A try-on running blade is clamped to the back of an upright post, and its height is set with a key. This part is the front half of that clamp.

- The post is 30 mm square tube with 1 mm corner radii.
- Four M6 screws run fore and aft past the post, 43 mm apart across it and 36 mm apart along it. They pull 8.25 kN each, 33 kN in all.
- Their far ends hold the blade's root behind the post. The clamp force must go through the post.
- Stops on the post stand 86 mm apart. The part must travel at least 25 mm between them.
- It should locate itself sideways on the post and slide freely once loosened.
- Sweat and damp; low mass matters.
- 40 a year.

Two screws on each side pull 16.5 kN past the post's flat, which ends 14 mm from the middle. That bends the web: 16.5 kN × 7.5 mm over a section 58 mm long and 9 mm thick gives 158 MPa, which 6061-T6 carries.

The length of 58 mm leaves 28 mm of travel between the stops. A channel 30.6 mm wide locates the saddle on the post with 0.3 mm a side. Its cheeks are only 8 mm deep, so they can't reach the blade and take the squeeze away from the post.

Each cheek has a pocket 25 × 8 mm and 12 mm deep between its screws, to save mass; 5 mm of web remains above it. Everything is milled from bar in two set-ups, channel first.

The part in build123d (millimetres):

```python
"""Saddle. z = 0 bears on the post's front; x runs along the post."""

from build123d import *

M4, M5, M6, M8 = 4, 5, 6, 8
CLEAR = {M4: 4.5, M5: 5.5, M6: 6.6, M8: 8.4}  # clearance holes
TUBE_PLAY = 0.3
DOWN = (Align.CENTER, Align.CENTER, Align.MAX)
POST = 30
POST_SEAT = POST + 2 * TUBE_PLAY
SADDLE_H = 58
SADDLE_W = 56
SADDLE_WEB = 9
SADDLE_CHEEK = 8
SADDLE_R = 4
SADDLE_EDGE = 1
CLAMP_PITCH = (36, 43)  # along the post, across it
CHEEK_POCKET, CHEEK_POCKET_DEPTH = (25, 8, 3.5), 12  # lightens each cheek between its screws
CLAMP_HOLES = [(i * CLAMP_PITCH[0] / 2, j * CLAMP_PITCH[1] / 2) for i in (-1, 1) for j in (-1, 1)]


def cheek_pockets():
    with BuildSketch(Plane.XY.offset(-SADDLE_CHEEK), mode=Mode.PRIVATE) as pockets, GridLocations(0, CLAMP_PITCH[1], 1, 2):
        RectangleRounded(*CHEEK_POCKET)
    return pockets.sketch


with BuildPart() as saddle:
    with BuildSketch(Plane.XY.offset(-SADDLE_CHEEK)):
        RectangleRounded(SADDLE_H, SADDLE_W, SADDLE_R)
    extrude(amount=SADDLE_CHEEK + SADDLE_WEB)
    Box(SADDLE_H, POST_SEAT, SADDLE_CHEEK, align=DOWN, mode=Mode.SUBTRACT)
    extrude(cheek_pockets(), CHEEK_POCKET_DEPTH, mode=Mode.SUBTRACT)
    chamfer(saddle.faces().sort_by(Axis.Z)[-1].edges(), SADDLE_EDGE)
    with Locations(*CLAMP_HOLES):
        Hole(CLEAR[M6] / 2)

result = saddle.part
```
